Inside a drone's dry pressure core, one of these stands at each end of the metal housing, within the mouth of a plastic end cap. Positions are (across, up) from the core's middle, in mm.

- Housing: four M3 threads at (±40.5, ±17), flush with its end face.
- Cap's mouth: 100 x 74, with twelve inward bulges of radius 8.2 centred at (±16, ±41), (±47.6, ±34.6) and (±54, ±17). At depth, 1.51 MPa presses this wall inward, and the part should prop it. It should also centre the cap during assembly.
- Battery holder on the housing's side: two posts at (±20, -13). The packs weigh 0.49 kg.
- Circuit boards on the cap's side: M3 standoffs with 6 mm studs at (±31, ±22).
- Leads must pass at the top, at both sides and through the middle.
- 6,000 a year.

Everything this part does lies in one plane, so it is a flat plate: 5052-H32, 3 mm thick, cut by laser with all its openings in one go. Its edges are then deburred on both faces, since leads lie against them, and the four threads for the standoffs are drilled and tapped in a jig; 3 mm holds six turns of M3 thread.

The outline is 95 x 69 mm, 2.5 mm short of the cap's plain wall. Twelve scallops of radius 8.4 take the cap's bulges with 0.2 mm of play. That centres the cap as it slides on, and under pressure the wall closes the play and rests on the plate's edge.

Leads pass through notches open to the rim, three at the top and one 20 mm high at each side, so a finished harness can be laid in sideways without threading its plugs. A 30 x 20 mm window serves the middle. Clearance holes of 3.4 mm take the screws to the housing and the battery holder.

The model, in FreeCAD:

```python
"""Bulkhead."""

import math
import FreeCAD as App
import Part
from FreeCAD import Vector

SIDES = (1, -1)  # the signs of mirrored places
FLANGE_W = 120
FLANGE_H = 94
FLANGE_R = 28
BODY_IN = 5.8
BORE_IN = 10
FLUTE_IN = 6
FLUTE_R = 4
CAP_WALL = BORE_IN - BODY_IN
LUG = (40.5, 17)
CREST_R = FLUTE_R + CAP_WALL
PACK_DROP = 13
CUP_SCREW_Y = 20
BULKHEAD_IN, BULKHEAD_T, BULKHEAD_PLAY, BULKHEAD_WINDOW, BULKHEAD_WINDOW_Y = 12.5, 3, 0.2, (30, 20, 6), 2  # the plate's rim pilots the cap and props its mouth
SIDE_WAY, TOP_WAYS, TOP_WAY_FLOOR, WAY_CORNER = (36.5, 20), [(0, 16), (28.5, 9), (-28.5, 9)], 27.5, 2  # cable ways: floor and width; places and widths
BOARD_HOLE = (31, 22)


def corners(u, v):
    return [(u * a, v * b) for a in SIDES for b in SIDES]


def rounded_block(width, height, radius, x=0, y=0):
    """A block as thick as the plate, centred on x, y, with its upright edges rounded."""
    block = Part.makeBox(width, height, BULKHEAD_T, Vector(x - width / 2, y - height / 2, 0))
    upright = [e for e in block.Edges if e.BoundBox.ZLength > BULKHEAD_T / 2]
    return block.makeFillet(radius, upright)


def core_section(inset):
    return rounded_block(FLANGE_W - 2 * inset, FLANGE_H - 2 * inset, FLANGE_R - inset)


def flange_points(inset):
    """Twelve places round the flange."""
    diagonal = (FLANGE_R - inset) * math.sqrt(0.5)
    return corners(16, FLANGE_H / 2 - inset) + corners(FLANGE_W / 2 - FLANGE_R + diagonal, FLANGE_H / 2 - FLANGE_R + diagonal) + corners(FLANGE_W / 2 - inset, LUG[1])


BULKHEAD_HOLES = corners(*LUG) + [(s * CUP_SCREW_Y, -PACK_DROP) for s in SIDES]
BULKHEAD_THREADS = corners(*BOARD_HOLE)


def bulkhead_outline():
    """Its scallops take the crests of the cap's flutes."""
    cuts = []
    for x, y in flange_points(FLUTE_IN):
        scallop = Part.makeCylinder(CREST_R + BULKHEAD_PLAY, BULKHEAD_T, Vector(x, y, 0))
        # turn the cylinder's seam outward, clear of the plate
        scallop.rotate(Vector(x, y, 0), Vector(0, 0, 1), math.degrees(math.atan2(y, x)))
        cuts.append(scallop)
    for s in SIDES:
        cuts.append(rounded_block(20, SIDE_WAY[1], WAY_CORNER, s * (SIDE_WAY[0] + 10), 0))
    for x, width in TOP_WAYS:
        cuts.append(rounded_block(width, 20, WAY_CORNER, x, TOP_WAY_FLOOR + 10))
    return core_section(BULKHEAD_IN).cut(cuts)


openings = [rounded_block(*BULKHEAD_WINDOW, 0, BULKHEAD_WINDOW_Y)]
for x, y in BULKHEAD_HOLES:
    openings.append(Part.makeCylinder(1.7, BULKHEAD_T, Vector(x, y, 0)))
for x, y in BULKHEAD_THREADS:
    openings.append(Part.makeCylinder(1.5, BULKHEAD_T, Vector(x, y, 0)))  # M3

plate = bulkhead_outline().cut(openings).removeSplitter()

result = plate
Part.show(result)
```
